- Closes the mouth of a stator slot after winding, and keeps copper away from the tooth tips and the turning rotor.
- The slot already holds an insulating liner, 122 mm long, 3 mm longer than the steel at each end. Inside it the width is 5.3 mm at the tooth tips, 40.5 mm from the motor's axis, and 6.2 mm at 44 mm.
- The mouth between the tips is 2.6 mm wide; nothing may stand out through it.
- Surface path from copper to steel round the edge: at least 3 mm.
- It is drawn in lengthwise together with the coil, then varnished in place. Up to 140 °C.
- 24 a motor, 480,000 a year.

A flat strip would close the mouth, but its edges would leave the copper only the strip's own thickness from the tooth tips. A channel solves this. Its back lies on the tips, and its legs run outward inside the liner to 44 mm, so they overlap it by 3.5 mm, above the 3 mm asked.

The outside follows the lined slot, from 5.3 to 6.2 mm across, so the wedge cannot tip or fall through the 2.6 mm mouth. The wall is 0.5 mm, stiff enough to be pushed in lengthwise, with bends of 0.5 mm inside radius.

PET laminate of class F bears the heat and takes varnish. The channel is sold ready formed, so the only work is cutting it to 122 mm, level with the liner's ends. At 480,000 a year that saves a forming tool.

The model, in OpenSCAD:

```openscad
// Slot wedge.

$fn = 96;
eps = 0.01;

STACK_L = 116;
SLOTS = 24;
TOOTH = 4.8;
SLOT_TOP = 40.5;
SLOT_LEAN = 180 / SLOTS;
LINER_T = 0.25;
CUFF = 3;
// the wedge is a channel whose legs lap inside the liner's
WEDGE_T = 0.5;
WEDGE_LAP = 3.5;
WEDGE_BEND = 0.5;

// Half the width of the slot on +x, between parallel teeth.
function slot_half_width(x, inset = 0) =
    x * tan(SLOT_LEAN) - (TOOTH / 2 + inset) / cos(SLOT_LEAN);

// The outside of the wedge, which lies on the tooth tips and the liner, or with inset its inside.
module wedge_outline(inset, end = SLOT_TOP + WEDGE_LAP) {
    bend = WEDGE_BEND + WEDGE_T - inset;
    far = slot_half_width(end, LINER_T + inset);

    // centres of the bends
    x = SLOT_TOP + inset + bend;
    y = slot_half_width(x, LINER_T + inset + bend);

    hull() {
        for (side = [-1, 1])
            translate([x, side * y])
                circle(r = bend);
        polygon([[end, far], [x, y], [x, -y], [end, -far]]);
    }
}

module wedge() {
    linear_extrude(height = STACK_L + 2 * CUFF)
        difference() {
            wedge_outline(0);
            wedge_outline(WEDGE_T, end = SLOT_TOP + WEDGE_LAP + eps);
        }
}

wedge();
```
